Inside a panic bar's rail a carrier holds the push pad's linkage. Datum: the latch head's front on the door's face.

- The rail is 45 mm wide inside, its floor 5 mm off the door. Its lips hang down to 30 mm, their outer faces 41 mm apart.
- M4 screws come up from below at x 100 and 130, y ±10; 195 and 465, ±13; 535 and 565, ±11.
- Two pivot brackets are placed by 5.1 mm holes at x 157 and 179, and at 481 and 503.
- Rod pins with 7 mm heads enter from the side at x 169 and 499, 15.5 mm high. Their rings, and those of the cranks' pivot pins at x 165 and 495, go on from below, 14.5 mm off the middle.
- A return spring, 17.4 mm inside, stands at x 555.
- The pad's guides, 37.8 mm wide, come down to 11 mm at the front.
- A cover strip must stop at x 576.5.
- A 500 N sideways lean on the pad must not splay the rail's mouth at the front.
- 30,000 a year.

A shallow channel suits it: S355 sheet, 1.5 mm thick, 44.5 mm wide and 18 mm high, running from the rail's front to x 576.5. The ends of its walls stop the cover strip. Inside it is 41.5 mm wide, so the pad's guides pass freely.

For the lean, the walls rise to 36 mm over the first 30 mm and then ramp down. These stays stand 0.25 mm behind the lips, so a lip that is pushed outward meets steel almost at once.

Everything that places a neighbour is formed from the sheet. Twelve tapped collars give the M4 screws 2.9 mm of thread where the bare sheet has 1.5. Half-sheared pegs, 0.8 mm high, place the pivot brackets for spot welding, and a 16.5 mm collar centres the spring. Round openings in the walls let the rod's pins in, and slots in the floor let their rings on. It is made in a progressive die and plated after welding.

The model, in FreeCAD:

```python
"""Base plate. A channel that carries the cranks' moments. Pegs place the pivot brackets, a collar the return spring; its walls' ends stop the filler.
Two stays back the rail's open mouth, so that the pad keeps to its track when someone leans on it."""

import FreeCAD as App
import Part
from FreeCAD import Vector
from math import cos, radians, sin


def polar(r, angle, origin=(0, 0)):
    return origin[0] + r * cos(radians(angle)), origin[1] + r * sin(radians(angle))


SIDES = (-1, 1)
HEAD_L = 90
RAIL_Z = 4
RAIL_T = 1
LIP_Z = 30
FILLER_X = 576.5
RAIL_X = HEAD_L + 0.6
FLOOR = RAIL_Z + RAIL_T
PAD_END = 570
GRIP = 28
PIN_HEAD_D = 7
THIN = 1.5
STATIONS, PIVOT_Z = (165, 495), 31
ROD_ARM = 16
ROD_ANGLE = -75
PEGS = (-8, 14)
PEG_D = 5
PEG_H = 0.8
BASE_W, BASE_H, BASE_TOP = 44.5, 18, FLOOR + THIN
STAY_L, STAY_RAMP, STAY_TOP = 30, 20, LIP_Z + 6  # the base plate's walls rise behind the rail's lips at the head
SPRING_AT = 15
SEAT_D, SEAT_H = 16.5, 3  # collar for the return spring
SPAN = STATIONS[1] - STATIONS[0]
ROD_PIN = polar(ROD_ARM, ROD_ANGLE)
ROD_X, ROD_Z = STATIONS[0] + ROD_PIN[0], PIVOT_Z + ROD_PIN[1]
SPRING_X = PAD_END - SPRING_AT
RAIL_SCREWS = [(x, s * 10) for x in (100, 130) for s in SIDES]
BASE_SCREWS = [(x, s * 13) for x in (195, 465) for s in SIDES]
FOOT_SCREWS = [(x, s * 11) for x in (535, 565) for s in SIDES]
COLLAR_THREAD = 4
COLLAR_H = 1.4


def edges_along(shape, axis):
    return [e for e in shape.Edges if abs(e.tangentAt(e.FirstParameter).dot(axis)) > 0.99]


def discs(places, d, z, h):
    """Upright cylinders of diameter d at the places, from height z up."""
    return [Part.makeCylinder(d / 2, h, Vector(x, y, z)) for x, y in places]


def channel(width, z, r):
    """A bar from height z up, as long as the base plate, with its lower edges rounded."""
    bar = Part.makeBox(FILLER_X - RAIL_X, width, STAY_TOP - FLOOR, Vector(RAIL_X, -width / 2, z))
    return bar.makeFillet(r, [e for e in edges_along(bar, Vector(1, 0, 0)) if e.CenterOfMass.z < z + 0.1])


pegs = [(x - s * peg, 0) for x, s in zip(STATIONS, SIDES) for peg in PEGS]
wall, stay = FLOOR + BASE_H, RAIL_X + STAY_L

# the walls' outline, seen from the side
corners = [(FILLER_X, wall, 1.5), (stay + STAY_RAMP, wall, 5), (stay, STAY_TOP, 5), (RAIL_X, STAY_TOP, 1.5)]
outline = [(RAIL_X, FLOOR), (FILLER_X, FLOOR)] + [c[:2] for c in corners]
points = [Vector(x, -BASE_W, z) for x, z in outline]
side = Part.Face(Part.makePolygon(points + points[:1])).extrude(Vector(0, 2 * BASE_W, 0))
for x, z, r in corners:
    corner = Vector(x, 0, z)
    side = side.makeFillet(r, [min(side.Edges, key=lambda e: e.CenterOfMass.distanceToPoint(corner))])

base = channel(BASE_W, FLOOR, 2 * THIN).cut(channel(BASE_W - 2 * THIN, BASE_TOP, THIN)).common(side)

# ways in for the rod's pins
for x in (ROD_X, ROD_X + SPAN):
    base = base.cut(Part.makeCylinder(PIN_HEAD_D / 2 + 0.5, 2 * BASE_W, Vector(x, -BASE_W, ROD_Z), Vector(0, 1, 0)))

# ways in for the rings and their tool
for x in STATIONS:
    slot = Part.makeBox(16, 3.5, BASE_TOP, Vector(x + ROD_PIN[0] / 2 - 16 / 2, GRIP / 2 + 0.25 - 3.5 / 2, 0))
    base = base.cut(slot.makeFillet(1, edges_along(slot, Vector(0, 0, 1))))

for places, bore, high in (
    (RAIL_SCREWS + BASE_SCREWS + FOOT_SCREWS, COLLAR_THREAD, COLLAR_H),
    ([(SPRING_X, 0)], SEAT_D - THIN, SEAT_H),
):
    base = base.fuse(discs(places, bore + THIN, BASE_TOP, high))
    base = base.cut(discs(places, bore, BASE_TOP - BASE_H, 2 * BASE_H))

base = base.fuse(discs(pegs, PEG_D, BASE_TOP, PEG_H))
base = base.cut(discs(pegs, PEG_D, FLOOR, PEG_H))

result = base.removeSplitter()
Part.show(result)
```
